This is the upright pivot of a small swivel caster under a load carrier. It is fixed in the fork and turns in the leg. Heights are from the underside of the fork's crown.

- Crown: glass-filled nylon, 6.5 mm thick, with a 4.96 mm hole.
- Above it, two ball bearings 5 × 11 × 5, their outer faces 22 mm apart; the lower one stands on the crown.
- Wheel: 32 mm in diameter, its axle 9 mm behind the pivot and 17.5 mm below the datum. It must not touch the pivot.
- Load at the wheel: 54 N upward, with 14 N sideways at the floor. When the carrier is lifted, fork and wheel hang from this part.
- The fork must come off for service, from inside the leg.
- 120,000 a year, in a damp-mopped home.

At this number a headed wire part beats a turned one: there is almost no waste, and one blow forms the head.

54 N, 9 mm behind, and 14 N, 40 mm below the bearings, bend it with 1,046 N mm. At 4.98 mm diameter that is 1,046 / 12.1 = 86 MPa, easy for low-carbon steel. Nickel plating keeps rust off.

The shank is 0.02 mm over the crown's hole and 0.02 mm under the bearings' bore. One plain diameter therefore presses into the fork and slips through the bearings.

The head, 8 mm across, lies under the crown and carries the hanging fork. It is only 1.2 mm high, which leaves about 1.1 mm to the tyre at its nearest edge.

Above the upper bearing a rolled groove, 4 mm across, takes a standard E-clip, which pulls off for service. It starts at 28.6 mm, 0.1 mm above the bearing, and is 0.05 mm wider than the clip. That leaves 0.15 mm of end play, so the clip doesn't clamp the bearings.

The model, in OpenSCAD:

```openscad
// Caster stem.

$fn = 96;

BEARING = [5, 11, 5];

STEM_PLAY = 0.02;
STEM_HEAD = [1.5, 1.2];  // the head's overhang and height
STEM_GRIP = 6.5;
STEM_TIP = 2.4;

span = 22;
play = 0.1;
clip = [4, 9, 0.7];

head_fillet = 0.4;
tip_chamfer = 0.3;

low = STEM_GRIP + span + play;
high = low + clip[2] + 0.05;
groove = clip[0] / 2;

radius = (BEARING[0] - STEM_PLAY) / 2;
head = BEARING[0] / 2 + STEM_HEAD[0];
long = low + STEM_TIP;

module stem() {
    rotate_extrude()
        polygon(concat(
            [[0, -STEM_HEAD[1]]],
            [for (a = [-90 : 7.5 : 0])
                [head - head_fillet + head_fillet * cos(a),
                 -STEM_HEAD[1] + head_fillet + head_fillet * sin(a)]],
            [
                [head, 0],
                [radius, 0],
                [radius, low],
                [groove, low],
                [groove, high],
                [radius, high],
                [radius, long - tip_chamfer],
                [radius - tip_chamfer, long],
                [0, long]
            ]
        ));
}

stem();
```
